A drone's moulded arm has an open channel along its flat underside, where wires run to the motor. Open below, the arm twists easily; this part has to make it stiff and keep the wires in. Datum: the arm's shoulder, and its underside.

- The arm is PA6-GF30. The channel is 12.5 mm wide up to 6 mm from the shoulder, 17.6 mm at 21, 22 mm from 34 to 52, and 7 mm from 80 mm outward. Its walls are 4 mm thick at 3 mm, thinning to 1.8 mm at 34 and from there outward.
- Cover it from 3 to 251.5 mm.
- A boss, 8.9 × 11.7 mm with round ends, long side along the arm, comes down through the channel at 43.3 mm.
- A support below leaves 2 mm under the arm.
- The rotor, 284 mm out, lifts with up to 23 N.
- 6,000 a year, never opened again.

An open channel resists twisting poorly, while a closed box of the same walls is many times stiffer. So the channel gets a floor that is joined to both walls along its whole length. Screws would hold only at points. The joint is welded, which needs the same PA6-GF30 as the arm.

The part is a strip 1.2 mm thick, so it stays within the 2 mm below the arm. From 34 mm outward its edges follow the outside of the channel's 1.8 mm walls, which gives the weld their full width. A tongue 0.5 mm high drops into the channel and centres the strip for welding. It has 0.15 mm play each side, 0.3 mm in all. The two moulded widths can each be about 0.1 mm off, 0.2 mm together, which leaves 0.1 mm at worst; with only 0.02 mm each side, many strips would jam. A strip that lies 0.15 mm to one side still covers 1.65 mm of the 1.8 mm wall there.

A slot 9.4 mm wide passes the boss with about 0.25 mm all round. That is more than the tongue's play; in a slot of 9.1 mm, with 0.1 mm all round, the boss would catch the strip before the tongue centres it. The outline varies and 6,000 are needed, so it is injection moulded, parted on the welding face, with 3° of draft on its edges.

The model, in build123d:

```python
"""Keel."""

from build123d import *

CUT = Mode.SUBTRACT


def both(points):
    """An outline from its half with y > 0."""
    return [*points, *((x, -y) for x, y in reversed(points) if y)]


CONTACT_W = 11.7
PLUG_FLOAT = 0.4
PLUG_ROOM = CONTACT_W / 2 + PLUG_FLOAT
WIREWAY_ROWS = [(0, PLUG_ROOM, 17.6), (6, PLUG_ROOM, 17.4), (21, 8.8, 16), (34, 11, 14.5), (52, 11, 11.3), (80, 3.5, 10.3), (100, 3.5, 9.6),
                (258, 3.5, 8.6)]
ROOT_POCKET = [(3, 10.2), (32, 13), (23, 18.2), (3, 18.5)]
KEEL_X, KEEL_T, KEEL_TONGUE = (3, 251.5), 1.2, 0.5  # welded under the channel, it makes a closed box of it
SPINE_WALL = 1.8
KNOB_X = 43.3
KNOB_BOSS = 9.4  # width at its root; it has tapered to 8.9 where it passes the keel


def outline(points, radius=0):
    """A polygon with rounded corners."""
    clockwise = sum(a[0] * b[1] - a[1] * b[0] for a, b in zip(points, [*points[1:], points[0]])) < 0
    with BuildSketch() as shape:
        Polygon(*(points[::-1] if clockwise else points), align=None)
        if radius:
            fillet(shape.vertices(), radius)
    return shape.sketch


def prism(sketch, z0, z1, on=Plane.XY, draft=0, mode=Mode.ADD):
    extrude(on.offset(z0) * sketch, amount=z1 - z0, taper=draft, mode=mode)


def between(rows, x):
    """The row of a table at x."""
    a, b = next((a, b) for a, b in zip(rows, rows[1:]) if x <= b[0] + 1e-6)
    return [u + (v - u) * (x - a[0]) / (b[0] - a[0]) for u, v in zip(a, b)]


def knob_slot(width):
    """A slot for the boss, 2.8 mm longer (along the arm) than it is wide."""
    with BuildSketch() as slot:
        with Locations((KNOB_X, 0)):
            SlotCenterToCenter(2.8, width)
    return slot.sketch


rows = [between(WIREWAY_ROWS, x)[:2] for x in (KEEL_X[0], *(row[0] for row in WIREWAY_ROWS[1:-1]), KEEL_X[1])]
with BuildPart() as keel:
    prism(outline(both([(KEEL_X[0], ROOT_POCKET[0][1]), *((x, w + SPINE_WALL) for x, w in rows[3:])]), 1.5), 0, -KEEL_T, draft=3)
    prism(outline(both([(x, w - 0.15) for x, w in rows])), 0, KEEL_TONGUE, draft=3)  # play for two moulded widths, each of +-0.1
    prism(knob_slot(KNOB_BOSS), -KEEL_T, KEEL_TONGUE, mode=CUT)  # looser than the tongue, which does the centring

result = keel.part
```
